The rear trunk of a walking robot is an open tray of 2 mm sheet, 116 mm wide, 54 deep and 290 long (x = -140 to 150), with 16 mm rims from x = -110 to 120; it needs a lid that also carries two circuit boards. Fixings lie at x = -35, ±25.5 and 110, y = ±67 (M3), at x = 146, y = -40, 20 and 44, and x = -94, y = ±42 (M4), and at x = -133, -121 and -103, y = 0, and x = -83 and 38, y = ±67 (M5). The boards have holes at ±47 × ±38 mm round x = 76 and -73 and stand 6 mm up; battery plugs rise at x = 76, y = ±17, and cables go down at x = -60, y = ±50. A rear leg can twist the trunk by 66 N m, the payload presses with 147 N on the four outer M5 points, and two are built a year.

The twist decides what kind of lid this is. Left open, the tray has a torsion constant of 256 × 2³ / 3 = 683 mm⁴, and 66 N m would stress it to 66,000 × 2 / 683 = 193 MPa in shear, where it yields at about 110. Closed to a box, the same sheet sees 66,000 / (2 × 116 × 54 × 2) = 2.6 MPa away from openings. So the deck is a structural plate, screwed down along both rims and both ends.

A flat blank of 2 mm 5052-H32, laser-cut in one pass, is enough; it needs no bends. Its outline follows the tray and its rims. The boards stand on eight threaded standoffs pressed into 4.2 mm holes, which leaves the underside free of nuts.

Openings cost stiffness, so I keep them small: one of 24 × 56 mm with 6 mm corners for both battery plugs, and two 8 mm holes for cables in grommets. The payload's posts stand over the rims, only 9 mm outside the tray's walls, so their load bends the sheet little.

CAD program (OpenSCAD, mm):

```openscad
// Main deck.

$fn = 96;

TORSO_X = 188;
CLEAR_3 = 3.4;
CLEAR_4 = 4.5;
CLEAR_5 = 5.5;
CLINCH_HOLE_3 = 4.2;

// the torso's joint
spline_d = 60;
housing_d = spline_d + 14;
housing_pad = housing_d / 2 + 1;

SHEET = 2;
TRAY_X = [-140, TORSO_X - housing_pad];
TRAY_HALF = 58;
TRAY_TOP = -26;
FLANGE_X = [-110, 120];
FLANGE_HALF = 74;
FLANGE_SCREW_Y = 67;
DECK_SCREWS = [for (x = [-35, 110], v = [-1, 1]) [x, v * FLANGE_SCREW_Y]];
POSTS = [for (x = [-83, 38], v = [-1, 1]) [x, v * FLANGE_SCREW_Y]];
REAR_SPINE_SCREWS = [-133, -121, -103];
BULKHEAD_X = [-98, -90];
BULKHEAD_SCREW_Y = 42;
BEAM_LUG = 30.5;  // half the length, along x, of the feet of a cross beam that stands on the deck and carries the middle legs
BEAM_SCREWS = [for (u = [-1, 1], v = [-1, 1]) [u * (BEAM_LUG - 5), v * FLANGE_SCREW_Y]];
GROMMET_HOLE = 8;
DECK_BOARD_X = [76, -73];  // supply board, controller board
DECK_BOARD_HOLES = [47, 38];
WEB = 8;
BRACKET_X = TRAY_X[1] - WEB;
BRACKET_SCREWS = [-40, 20, 44];

function both(half) = [-half, half];

// A whole outline from its half on the side of +y.
function mirrored(half) = concat(
    [for (p = half) [p[0], -p[1]]],
    [for (i = [len(half) - 1 : -1 : 0]) half[i]]
);

module holes(places, d) {
    for (p = places) translate(p) circle(d = d);
}

// A flat outline with rounded corners, outer and inner.
module rounded(points, radius) {
    offset(r = radius) offset(r = -2 * radius) offset(delta = radius)
        polygon(points);
}

module oblong(xs, ys, radius) {
    offset(r = radius) offset(delta = -radius)
        translate([xs[0], ys[0]]) square([xs[1] - xs[0], ys[1] - ys[0]]);
}

BRACKET_POINTS = [for (y = BRACKET_SCREWS) [BRACKET_X + WEB / 2, y]];
SPINE_POINTS = [for (x = REAR_SPINE_SCREWS) [x, 0]];
STANDOFF_POINTS = [for (x = DECK_BOARD_X, u = [-1, 1], v = [-1, 1])
    [x + u * DECK_BOARD_HOLES[0], v * DECK_BOARD_HOLES[1]]];
FLANGE_NUTS = concat(DECK_SCREWS, BEAM_SCREWS);
BULKHEAD_POINTS = [for (y = both(BULKHEAD_SCREW_Y)) [(BULKHEAD_X[0] + BULKHEAD_X[1]) / 2, y]];
FRAME_POINTS = concat(BRACKET_POINTS, BULKHEAD_POINTS);
// where the battery's leads come up through the deck, and two looms go down
BATTERY_PORT = [[64, 88], both(28)];
SIDE_PORT = [-60, 50];

outline = mirrored([
    [TRAY_X[0], TRAY_HALF],
    [FLANGE_X[0] - 16, TRAY_HALF],
    [FLANGE_X[0], FLANGE_HALF],
    [FLANGE_X[1], FLANGE_HALF],
    [FLANGE_X[1], TRAY_HALF],
    [TRAY_X[1], TRAY_HALF]
]);

module deck() {
    translate([0, 0, TRAY_TOP]) linear_extrude(height = SHEET) difference() {
        rounded(outline, 2);
        holes(FLANGE_NUTS, CLEAR_3);
        holes(FRAME_POINTS, CLEAR_4);
        holes(concat(POSTS, SPINE_POINTS), CLEAR_5);
        holes(STANDOFF_POINTS, CLINCH_HOLE_3);
        holes([for (y = both(SIDE_PORT[1])) [SIDE_PORT[0], y]], GROMMET_HOLE);
        oblong(BATTERY_PORT[0], BATTERY_PORT[1], 6);
    }
}

deck();
```
